In a child's prosthetic hand only the fingers are driven. A small lever must turn the thumb against them, so that both close together.

- Fingers and thumb share one axis. The lever swings on a fixed, hardened 4 mm pin 13 mm from it.
- The fingers' drive pin moves on a radius of 8 mm round the shared axis, the thumb's on 17 mm. Both are hardened and 2 mm thick, and lie in line with the lever's pivot near half stroke.
- Over the stroke the fingers' pin lies 5.0 to 6.4 mm from the lever's pivot, the thumb's 4.0 to 4.4 mm.
- The gap for the lever is 4.1 mm thick; the pins reach 3.5 mm into it.
- In a grip the thumb's pin takes 100 N. In a fall the fingers slip on their drive only at 3 N m; just before that, with the hand nearly shut, the thumb's pin takes 850 N and the fingers' pin 590 N.
- Little play, no dead point. 20 a year.

Both pins change their distance from the pivot as they swing, so each end of the lever is an open fork in which its pin can slide. The forks are 2.08 mm wide for 2 mm pins, which keeps the play small.

The lever is 12.2 mm long: one end reaches 6.9 mm from the pivot, the other 5.3 mm, each past its pin's farthest place. It is 3.9 mm thick and 5.2 mm wide, with a 6.6 mm hub round a 4.03 mm bore.

A pin touches its fork along a line about 3.2 mm long. 100 N there mean roughly 1,100 MPa of contact pressure, so soft metal would dent. I mill the lever from 42CrMo4, harden it to 50 HRC, grind the bore and oil it.

In a fall, 590 N act 1.96 mm from the longer fork's worst section, just inside the slot's round end. Its tine, there 1.64 × 3.9 mm, then bends at about 660 MPa, well within hardened steel. The thumb's 850 N press its fork with about 3,100 MPa, which can leave a slight flat even at 50 HRC; check the forks for play after a hard fall.

CAD program (FreeCAD, mm):

```python
"""Rocker. One fork takes the finger group's pin, the other the thumb's, so that they turn against each other"""

import FreeCAD as App
import Part
from FreeCAD import Vector

RUN = 0.03
SECTOR_Z = (-8, -4)
ROCKER_R = 13
FINGER_PIN_R = 8
THUMB_PIN_R = 17
ROCKER_ENDS = (-6.9, 5.3)
ROCKER_W = 5.2
ROCKER_HUB = 6.6
ROCKER_PIN_D = 4
FORK_W = 2.08
SECTOR_W = SECTOR_Z[1] - SECTOR_Z[0]
ROCKER_T = SECTOR_W - 0.1


def upright_edges(shape):
    return [e for e in shape.Edges if e.BoundBox.ZLength > ROCKER_T / 2]


def slot(x, length, width):
    """Slot centred on x, with length between the centres of its round ends"""
    x0, x1, r = x - length / 2, x + length / 2, width / 2
    outline = Part.Wire([
        Part.LineSegment(Vector(x0, -r, 0), Vector(x1, -r, 0)).toShape(),
        Part.Arc(Vector(x1, -r, 0), Vector(x1 + r, 0, 0), Vector(x1, r, 0)).toShape(),
        Part.LineSegment(Vector(x1, r, 0), Vector(x0, r, 0)).toShape(),
        Part.Arc(Vector(x0, r, 0), Vector(x0 - r, 0, 0), Vector(x0, -r, 0)).toShape(),
    ])
    return Part.Face(outline).extrude(Vector(0, 0, ROCKER_T))


rocker = Part.makeBox(ROCKER_ENDS[1] - ROCKER_ENDS[0], ROCKER_W, ROCKER_T,
                      Vector(ROCKER_ENDS[0], -ROCKER_W / 2, 0))
rocker = rocker.makeFillet(1, upright_edges(rocker))
rocker = rocker.fuse(Part.makeCylinder(ROCKER_HUB / 2, ROCKER_T)).removeSplitter()

# the corners between the hub and the arms
corners = [e for e in upright_edges(rocker)
           if abs(e.CenterOfMass.x) < 3 and abs(e.CenterOfMass.y) > 1]
rocker = rocker.makeFillet(2, corners)

rocker = rocker.cut(Part.makeCylinder((ROCKER_PIN_D + RUN) / 2, ROCKER_T))
for x in (FINGER_PIN_R - ROCKER_R - 1.8, THUMB_PIN_R - ROCKER_R + 1.9):
    rocker = rocker.cut(slot(x, 4, FORK_W))

result = rocker.removeSplitter()
Part.show(result)
```
